Design the guard for the bare −Y flank of a servo in a snake robot that rolls over floors and pipes. Measured from the joint axis (Z) with the spine as X, the flank is at y = −10 mm, from x = −30 to 10. The servo's finned heat sink lies between z = −15 and −1.5 and needs air. The plate behind, at x = −30, has an M1.6 thread at y = −18.9, z = 14.6, and a spare 1.7 mm hole at y = −18.3, z = −2, which the guard leaves open; a link boss on the servo rises to z = −5.7 beside it. A wire cover on the servo's other side reaches over the top, its underside at z = 16.5, and needs something to screw into at x = −17.5, y = −13. It also has a screw hole at x = 13.2, z = −1.2, in a face at y = −10.8. Both screws are thread-forming, 1.7 × 5 mm. The bracket's plate swings round the joint axis, up to 90° to each side, with its inner face 24.7 mm from the axis. Knocks are light but frequent, and 64 are made a year.

Knocks should land on something that gives, not on the servo, so the guard is a hollow bumper. It stands out to y = −19 mm, with 1.3 mm walls and 7.7 mm of air behind them. The swinging plate clears it by 5.7 mm at 90°, and by 3.9 mm at about 65°, where it passes the bumper's front edge. Its edges are well rounded, so that it slides over what it meets.

I print it in PA12 powder: the nylon is tough, and neither the hollow nor the boss inside needs supports or a mould. The room is open towards the servo, so loose powder falls out.

The skirt stops at z = −3.5 mm and leaves most of the heat sink's height open to the air. A foot takes the M1.6 screw and starts 0.3 mm above the link boss. Inside the bumper a 4.2 mm boss with a 1.3 mm pilot hole receives the wire cover's top screw. A tab at the front has a 2 mm clearance hole for the other, so the two covers hold each other round the servo.

CAD program (FreeCAD, mm):

```python
"""Side sheath."""

import math

import FreeCAD as App
import Part
from FreeCAD import Vector

REAR = -30
SIDE = 10
LINK_OFFSET = -9.7
SIDE_SCREW = (-18.9, 14.6)
SPARE_HOLE = (-18.3, -2)
PEG_HOLE_D = 1.7
EAR_R = 4
SHEATH_WALL, SHEATH_PLAY = 1.3, 0.2
SHEATH_IN = SIDE + SHEATH_PLAY
SHEATH_TOP = 18.8
FACE_UNDER = 16.5
HOOK_Y = -1
HOOK_Z = 9
FLANGE_T = 1.5
SKIRT_Z = -3.5
FACE_SCREW, LUG_SCREW = (-17.5, -13), (13.2, -1.2)
PILOT_D, PILOT_L, SMALL_CLEAR = 1.3, 4.2, 2
BULGE = (-25.5, 9.6, -19, 0.5)  # side sheath: from x, to x, out to y, down to z
BULGE_R = 7.5


def outline(corners):
    """A flat face through corners (point,) or (point, radius)."""
    bends = []
    for i, (point, *radius) in enumerate(corners):
        if not radius:
            bends.append([point])
            continue
        r = radius[0]
        back = (corners[i - 1][0] - point).normalize()
        ahead = (corners[(i + 1) % len(corners)][0] - point).normalize()
        half = back.getAngle(ahead) / 2
        reach = r / math.tan(half)
        middle = point + (back + ahead).normalize() * (r / math.sin(half) - r)
        bends.append([point + back * reach, middle, point + ahead * reach])
    edges = []
    for bend, following in zip(bends, bends[1:] + bends[:1]):
        if len(bend) == 3:
            edges.append(Part.Arc(*bend).toShape())
        edges.append(Part.LineSegment(bend[-1], following[0]).toShape())
    return Part.Face(Part.Wire(edges))


def across(x, corners):
    """Corners (y, z) or (y, z, radius) in the plane at x."""
    return [(Vector(x, y, z), *radius) for y, z, *radius in corners]


def flank(y, corners):
    """Corners (x, z) or (x, z, radius) in the plane at y."""
    return [(Vector(x, y, z), *radius) for x, z, *radius in corners]


HOOK_SIDE = HOOK_Y - (SHEATH_TOP - HOOK_Z)


def bulge(inset):
    """The side sheath's hollow bumper; with an inset, the room inside."""
    start, end, out, low = BULGE
    section = [
        (-SHEATH_IN, low + inset),
        (out + inset, low + inset, 5 - inset),
        (out + inset, FACE_UNDER - inset, BULGE_R - inset),
        (-SHEATH_IN, FACE_UNDER - inset),
    ]
    pocket = outline(across(start + inset, section)).extrude(Vector(end - start - 2 * inset, 0, 0))
    for x, radius in ((start + inset, 4.5), (end - inset, 1.6)):
        rim = [
            e for e in pocket.Edges
            if abs(e.CenterOfMass.x - x) < 1e-3 and e.CenterOfMass.y < -SHEATH_IN - 1e-3
        ]
        pocket = pocket.makeFillet(radius - inset, rim)
    return pocket


plate = Part.makeBox(
    BULGE[1] - REAR, SHEATH_WALL, FACE_UNDER - SKIRT_Z,
    Vector(REAR, -SHEATH_IN - SHEATH_WALL, SKIRT_Z),
)

tab = [
    (BULGE[1] - 3, SKIRT_Z),
    (LUG_SCREW[0] + 2.5, SKIRT_Z, 2),
    (LUG_SCREW[0] + 2.5, LUG_SCREW[1] + 2.3, 2),
    (BULGE[1] - 3, LUG_SCREW[1] + 2.3),
]
tab = outline(flank(HOOK_SIDE, tab)).extrude(Vector(0, -SHEATH_WALL, 0))

foot = [
    (-SHEATH_IN, LINK_OFFSET + EAR_R + 0.3),
    (-22.4, LINK_OFFSET + EAR_R + 0.3, 1),
    (-22.4, 13.4, 1),
    (-14, 21.8, 1),
    (-SHEATH_IN, 21.8),
]
foot = outline(across(REAR, foot)).extrude(Vector(FLANGE_T, 0, 0))

sheath = bulge(0).multiFuse([plate, tab, foot]).removeSplitter()
sheath = sheath.cut(bulge(SHEATH_WALL))

screw_base = Vector(*FACE_SCREW, FACE_UNDER - PILOT_L)
boss = Part.makeCylinder(4.2 / 2, PILOT_L, screw_base)
sheath = sheath.fuse(boss).removeSplitter()

holes = [
    Part.makeCylinder(PILOT_D / 2, PILOT_L, screw_base),
    Part.makeCylinder(
        SMALL_CLEAR / 2, SHEATH_WALL, Vector(LUG_SCREW[0], HOOK_SIDE, LUG_SCREW[1]), Vector(0, -1, 0)
    ),
    Part.makeCylinder(SMALL_CLEAR / 2, FLANGE_T, Vector(REAR, *SIDE_SCREW), Vector(1, 0, 0)),
    Part.makeCylinder(PEG_HOLE_D / 2, FLANGE_T, Vector(REAR, *SPARE_HOLE), Vector(1, 0, 0)),
]
for hole in holes:
    sheath = sheath.cut(hole)

result = sheath.removeSplitter()
Part.show(result)
```
